Design the plate that closes the top of a drone's hub and ties eight arm brackets together. Datum: hub centre, nose along +x.

- Arms lie at 22.5° and every 45° on. Each bracket has M3 threads at radii 136 and 166, 15.5 mm either side of the arm's line.
- A 7.96 mm latch pivot passes through at radius 163 on each line. The latch rests on the plate. Its catch pin's inner side is at radius 181; stay clear.
- M3 spacers: radius 144, at 0, 45, 90, 135, 225, 270 and 315°.
- M3 cover posts: radius 93, on the arm lines.
- Mast foot at x = -141: three M3 on a 19 mm circle, at 0, 130 and 230°.
- An 84 x 44 mm flight controller stands up through the middle. An antenna plug passes through near x = -110.

Each arm pushes inward with 545 N in flight and pulls outward with 1,100 N in a hard landing. It works outdoors. We need 150 a year.

The arm forces lie in the plane of the plate, so it can be thin. I use 3 mm phenolic laminate, which is about half as heavy as aluminium and needs no finish. It is routed, so a change of outline needs no new tool.

The outline is an octagon 308 mm across flats. A 40 mm wide lug under each latch reaches radius 177, which leaves 4 mm to the catch pin.

A 130 mm octagonal opening clears the flight controller. Eight windows between the arms save mass and give access to the wiring; the rear one passes the antenna plug. They leave spokes at least 31 mm wide on the arm lines. Even if one spoke took the whole 1,100 N past its 3.4 mm cover hole, the stress would be 1,100 / (27.6 x 3) = 13 MPa.

The openings have 8 mm corners, which suit the cutter and spread the stress. The latch holes are 9 mm, so the pivots are located by the brackets below and not by the laminate.

CAD program (build123d, mm):

```python
"""Upper plate."""

import math
from build123d import *

m3_clear = 3.4
arm_count = 8
arm_angles = [22.5 + 45 * k for k in range(arm_count)]
plate_t = 3
plate_flats = 308
lug_w = 40
upper_lug_r = 177
opening_flats = 130
window_r, window_half = (86, 122), (19, 30)
standoff_r = 144
standoff_angles = (0, 45, 90, 135, 225, 270, 315)
cover_screw_r = 93
bracket_screws = [(r, t) for r in (136, 166) for t in (-15.5, 15.5)]
latch_r = 163
latch_clear = 9
mast_x = -141
foot_bolt_circle = 19
keyed_angles = (0, 130, 230)


def polar(r, angle, t=0):
    """The point r out along a direction and t to its left."""
    c, s = math.cos(math.radians(angle)), math.sin(math.radians(angle))
    return r * c - t * s, r * s + t * c


def mirrored(half):
    """A closed outline, anticlockwise, from its half at +y."""
    return [(x, -y) for x, y in half] + half[::-1]


def drill(points, d, z, depth):
    """Flat-bottomed holes in the piece being built, from the level z downward (upward if depth is negative)."""
    return [Solid.make_cylinder(d / 2, abs(depth), Plane((x, y, min(z, z - depth)))) for x, y in points]


root_holes = [polar(r, a, t) for a in arm_angles for r, t in bracket_screws]
standoff_holes = [polar(standoff_r, a) for a in standoff_angles]
cover_holes = [polar(cover_screw_r, a) for a in arm_angles]
latch_holes = [polar(latch_r, a) for a in arm_angles]
foot_holes = [polar(foot_bolt_circle / 2, a) for a in keyed_angles]
mast_screws = [(mast_x + x, y) for x, y in foot_holes]


def hub_outline(lug_r):
    """An octagon with a lug under each latch."""
    root = (plate_flats / 2 - lug_w / 2 * math.sin(math.radians(22.5))) / math.cos(math.radians(22.5))
    corners = [polar(r, a, t) for a in arm_angles for r, t in ((root, -lug_w / 2), (lug_r, -lug_w / 2), (lug_r, lug_w / 2), (root, lug_w / 2))]
    with BuildSketch() as outline:
        Polygon(*corners, align=None)
        fillet(outline.vertices().filter_by(lambda v: math.hypot(v.X, v.Y) > lug_r), 4)
        fillet(outline.vertices().filter_by(lambda v: abs(math.hypot(v.X, v.Y) - math.hypot(root, lug_w / 2)) < 0.01), 6)
    return outline.sketch


with BuildPart() as plate:
    extrude(hub_outline(upper_lug_r), amount=plate_t)
    with BuildSketch() as openings:
        RegularPolygon(opening_flats / 2, arm_count, major_radius=False)
        with PolarLocations(0, arm_count):
            Polygon(*mirrored(list(zip(window_r, window_half))), align=None)
        fillet(openings.vertices(), 8)
    extrude(amount=plate_t, mode=Mode.SUBTRACT)
    add(drill(root_holes + standoff_holes + cover_holes + mast_screws, m3_clear, plate_t, plate_t), mode=Mode.SUBTRACT)
    add(drill(latch_holes, latch_clear, plate_t, plate_t), mode=Mode.SUBTRACT)

result = plate.part
```
